Datum: the underside of the visible neck, on the turning axis; z up, millimetres.
- Joins a toy robot's head to its chest. The head turns 45° each way and stays where it is put.
- Chest: a plate with a 16.3 hole at z −2.0 to −0.35, and below it a 17.5 seat, z −12.1 to −10.1, for a rubber ring of 14 bore × 2 cord. The chest closes round the neck from front and back.
- Stops in the chest: faces 45° ahead of the left-right line on both sides, radius 12.9 to 16, z −5.4 to −1.0.
- Head: opening 34.3 across. Four slots, z 20.1 to 22.9, in ribs at x ±12.6 to ±14.4, reach 19.5 forward and back.
- Two 0.8 lamp leads pass through.
- Loads: 90 N pull, 70 N push, 2 N m against a stop.
- 100,000 yearly.

Both neighbours close from front and back, so the neck can be one ABS moulding with a trapped flange at each end and no screw. It is split lengthwise in the mould, with a core for the bore.

Below, a 16 mm journal carries a 22 mm flange under the chest's plate and a groove for the rubber ring. Above, a 35 × 39 mm plate fits the head's slots; its corners stand out past the 34 mm tube, so the head can neither lift off nor turn on it.

Between journal and tube is a floor. 90 N round an 8 mm radius is 1.8 N/mm, with 7 mm of lever to the tube's wall. At 2.6 mm thick the floor sees about 11 MPa, and the upper plate has the same thickness.

Half a ring of 16 mm radius at the rear is the stop: its ends meet the chest's faces after 45°. There 2 N m becomes 138 N, or 16 MPa on the end face.

The model, in CadQuery:

```python
"""Neck. The origin is on the turning axis at the height of the head's ears, 48.4 above the brief's datum; z up, the back at +y."""

import cadquery as cq

WALL = 1.8
DEEP_DRAFT = 0.6  # degrees, on the upper plate
SHOULDER_Z = 123
SPIGOT_R, SPIGOT_BORE_R, SPIGOT_LONG = 8, 5.4, 13.8
SPIGOT_FLANGE_R, SPIGOT_FLANGE = 11, (2.4, 5.4)
RING_BORE = 14
RING_AT = 11.1
RING_GROOVE_W = 2.6
SPIGOT_SHOULDER_Z = 13.6
NECK_LUG_R = (12.9, 16)
EAR_Z = 185
NECK_R, NECK_FLOOR = 17, 2.6
NECK_PLATE, NECK_PLATE_Z = (17.6, 19.4), (-28.2, -25.6)


def turned(points):
    """A solid of revolution about z from (radius, z)."""
    return cq.Workplane("XZ").polyline(points).close().revolve(360, (0, 0, 0), (0, 1, 0))


def spigot_outline():
    """(distance inward, radius) from the shoulder to the tip."""
    f0, f1 = SPIGOT_FLANGE
    g0, g1, root = RING_AT - RING_GROOVE_W / 2, RING_AT + RING_GROOVE_W / 2, RING_BORE / 2
    return [(0, SPIGOT_R), (f0, SPIGOT_R), (f0 + 0.1, SPIGOT_FLANGE_R), (f1 - 0.1, SPIGOT_FLANGE_R), (f1, SPIGOT_R),
            (g0 - 0.05, SPIGOT_R), (g0, root),
            (g1, root), (g1 + 0.05, SPIGOT_R), (SPIGOT_LONG - 0.5, SPIGOT_R), (SPIGOT_LONG, SPIGOT_R - 0.5)]


def neck_bore():
    """It widens upward, so that its core leaves at the top."""
    return turned([(0, foot - SPIGOT_LONG - 20), (SPIGOT_BORE_R - 0.4, foot - SPIGOT_LONG - 20),
                   (SPIGOT_BORE_R + 0.1, foot + NECK_FLOOR), (NECK_R - WALL - 0.2, foot + NECK_FLOOR),
                   (NECK_R - WALL + 0.2, -10), (0, -10)])


foot = SHOULDER_Z + SPIGOT_SHOULDER_Z - EAR_Z
(half, deep), (z0, z1) = NECK_PLATE, NECK_PLATE_Z
top, under = (foot - s for s in SPIGOT_FLANGE)
r = NECK_LUG_R[1]

body = turned([(0, z0 + 0.5), (NECK_R, z0 + 0.5), (NECK_R, foot + 0.3),
               *((radius, foot - s) for s, radius in spigot_outline()), (0, foot - SPIGOT_LONG)])

plate = (
    cq.Workplane("XZ")
    .center(0, (z0 + z1) / 2)
    .rect(2 * half, z1 - z0)
    .extrude(deep, both=True, taper=DEEP_DRAFT)
)

# half a ring, whose ends meet the stops
lug = (
    cq.Workplane("YZ")
    .polyline([(0, top - 0.12), (r + 1, top - 0.35), (r + 1, under + 0.35), (0, under + 0.12)])
    .close()
    .extrude(r + 1, both=True)
    .intersect(cq.Workplane("XY", origin=(0, 0, under)).circle(r).extrude(top - under))
)

result = body.union(plate).union(lug).cut(neck_bore())
```
